- Stiffens the skid that carries a vehicle's diesel and pumps, one rail along each side.
- Datum: vehicle mid-length. A 15 mm plate lies on top, from −1,800 to 2,880 mm, with its underside 340 above the ground.
- The skid hangs on posts that stand on the plate directly above the rail, at −1,700, 840 and 2,780.
- Engine and pumps weigh 1.2 t and stand mostly between the last two posts. Allow three times their weight for rough paving.
- At least 180 mm must stay free above the ground.
- Water, salt and oil from all sides; fitters handle the skid from below.
- 60 a year.

Half of 1.2 t in the middle of the 1,940 mm span is the safe assumption: 5.9 kN × 1.94 / 4 = 2.9 kN m. A square tube of 80 × 80 × 6 mm with rounded corners has a modulus of about 37,000 mm³, so it sees 78 MPa, and 235 at three times the weight. S355 covers that without counting the plate above.

A tube resists twist when the engine rocks, and gives the plate a flat seat, 56 mm wide between the tube's rounded corners, to be welded to. It uses only half the height available and leaves 260 mm to the ground.

Stock tube is sawn to 4,680 mm, the plate's full length, so there is nothing to bend or drill. The ends stay open and let water out. Their edges are broken by 0.5 mm inside and out, as hands reach there.

The part in CadQuery (millimetres):

```python
"""Skid rail. z runs along it, from 0 at the end that lies at 2,880 mm from the vehicle's mid-length to 4,680 at the end at -1,800; y is up."""

import cadquery as cq

SKID_Y0 = -1800
SKID_Y1 = 2880
SKID_TUBE = 80
SKID_WALL = 6
EDGE_BREAK = 0.5  # cut edges that a hand meets are ground to a chamfer before they are painted


def square_tube(size, wall, length):
    bore = (
        cq.Workplane("XY")
        .rect(size - 2 * wall, size - 2 * wall)
        .extrude(length)
        .edges("|Z")
        .fillet(wall)
    )
    return (
        cq.Workplane("XY")
        .rect(size, size)
        .extrude(length)
        .edges("|Z")
        .fillet(2 * wall)
        .cut(bore)
    )


piece = square_tube(SKID_TUBE, SKID_WALL, SKID_Y1 - SKID_Y0)

result = piece.faces("<Z or >Z").edges().chamfer(EDGE_BREAK)
```
